The first bone of a robotic finger turns on two short stainless pins, one on each side, which are fixed in a yoke. Steel must not run on steel there. Design what goes between; the same part serves both sides.

Measured from the finger's middle plane, the bone's hub reaches from 6.5 to 8.5 mm. It is 6 mm across, with a through hole of 4 mm. The yoke's cheek begins at 9.1 mm. The pin is ground to 2.97 mm and spans the whole hub. Nothing may stand out on the inner side, where a rod passes.

In a hard grasp the two sides share 240 N. Sideways pushes on the finger end up here as well. The bone's total end play in the yoke should be between 0.05 and 0.35 mm. The joint moves slowly through 90° and is greased at assembly. Yearly need: 200.

Radial load and side thrust meet in one small joint, so this is a flanged bush, turned from phosphor bronze.

The body is 2 mm long, flush with the hub's inner side. It is turned to 3.97 mm, 0.03 under the hole, and bonded. A press fit would squeeze a wall of less than 0.5 mm and close the reamed 3 mm bore; bonding leaves its size alone.

Between hub and yoke there is 0.6 mm. A flange of 0.5 mm leaves 0.1 mm a side, or 0.2 mm of end play in all, in the middle of the allowed band. It is 6 mm across like the hub, which gives the side thrust the widest face that the hub can back.

Each bush carries 120 N on about 3 × 2.2 mm, or 18 MPa, which greased bronze bears at this speed. A chamfer at the flange leads the pin in.

CAD program (CadQuery, mm):

```python
"""Knuckle bush. Its flange is the thrust face toward the yoke.
The flange's seat on the hub lies on z = 0, 8.5 mm from the finger's middle plane; z points outward, to the yoke's cheek."""

import cadquery as cq

LEAD_IN = 0.3
KNUCKLE_PIN_D, KNUCKLE_BUSH_D, BUSH_FLANGE_T = 3, 4, 0.5  # the flanges leave the phalanx 0.2 of end play in its yoke
BUSH_GAP = 0.03  # a bush is turned under its seat and set with retaining compound, so that its reamed bore keeps its size
HUB_R = 3
SIDE_X = (6.5, 8)
HUB_X = 8.5


def turned(*points):
    """Revolves a half section of (diameter, z) about the z axis."""
    return (
        cq.Workplane("XZ")
        .polyline([(d / 2, z) for d, z in points])
        .close()
        .revolve(360, (0, 0, 0), (0, 1, 0))
    )


d, length = KNUCKLE_BUSH_D - BUSH_GAP, HUB_X - SIDE_X[0]
bush = (
    turned((0, -length), (d - 0.3, -length), (d, 0.15 - length), (d, 0), (2 * HUB_R, 0), (2 * HUB_R, BUSH_FLANGE_T), (0, BUSH_FLANGE_T))
    .faces(">Z")
    .workplane(origin=(0, 0, BUSH_FLANGE_T))
    .cskHole(KNUCKLE_PIN_D, KNUCKLE_PIN_D + 2 * LEAD_IN, 90)
)

result = bush
```
